A robot arm's wiring harness must be held at one point in its turret and one in its elbow, so that the free length beyond takes the joint's twist of 170° either way. Please design the holder; the same piece should serve both places, which makes 600 a year.

Take the harness's centre as datum. The harness runs through a rubber grommet with a 24 mm bore, a 28 mm neck, 32 mm rims and a groove for 1.5 mm sheet. It is tied to that grommet. In both places there are two M4 threads in small flat faces at x 14, y +28 and -28, square to the harness. In the elbow each face is the top of a boss 10 mm across, which stands 1 mm above the rough lug that carries it. Allow 20 N of pull along the harness. The inside of the arm is closed, but may be damp.

The grommet's groove fixes the sheet at 1.5 mm, and everything lies in one plane, so this is a flat laser-cut piece with no bend. Galvanised DX51D needs no further coating indoors.

The outline is drawn tight over three circles: one of 18 mm radius round the 28 mm eye, and one of 4.5 mm round each screw. That leaves a 4 mm rim outside the grommet's neck, wider than the rubber's 2 mm lip. The ears are 9 mm wide, enough for a 7 mm screw head, and their round ends sit inside the 10 mm faces in the elbow. From there to the eye the sheet passes 1 mm above the rough lugs, without touching the casting. The screw holes are 4.5 mm.

The weakest section crosses the eye, where 8.5 mm of sheet is left. Taken as a simple beam between the screws, 20 N gives 20 × 56 / 4 = 280 N mm, or about 88 MPa. The eye's centre lies 14 mm beside the screws' line, which adds some 20 MPa of twist in each ear. This steel bears both.

CAD program (OpenSCAD, mm):

```openscad
// Cable eye.

$fn = 96;

clear = 4.5;  // M4
eye_spots = [[14, 28], [14, -28]];
bent_thick = 1.5;
grommet = 28;
eps = 0.01;

module eye_sketch() {
    difference() {
        hull() {
            circle(d = grommet + 8);
            for (spot = eye_spots) translate(spot) circle(r = 4.5);
        }
        circle(d = grommet);
        for (spot = eye_spots) translate(spot) circle(d = clear);
    }
}

linear_extrude(bent_thick) eye_sketch();
```
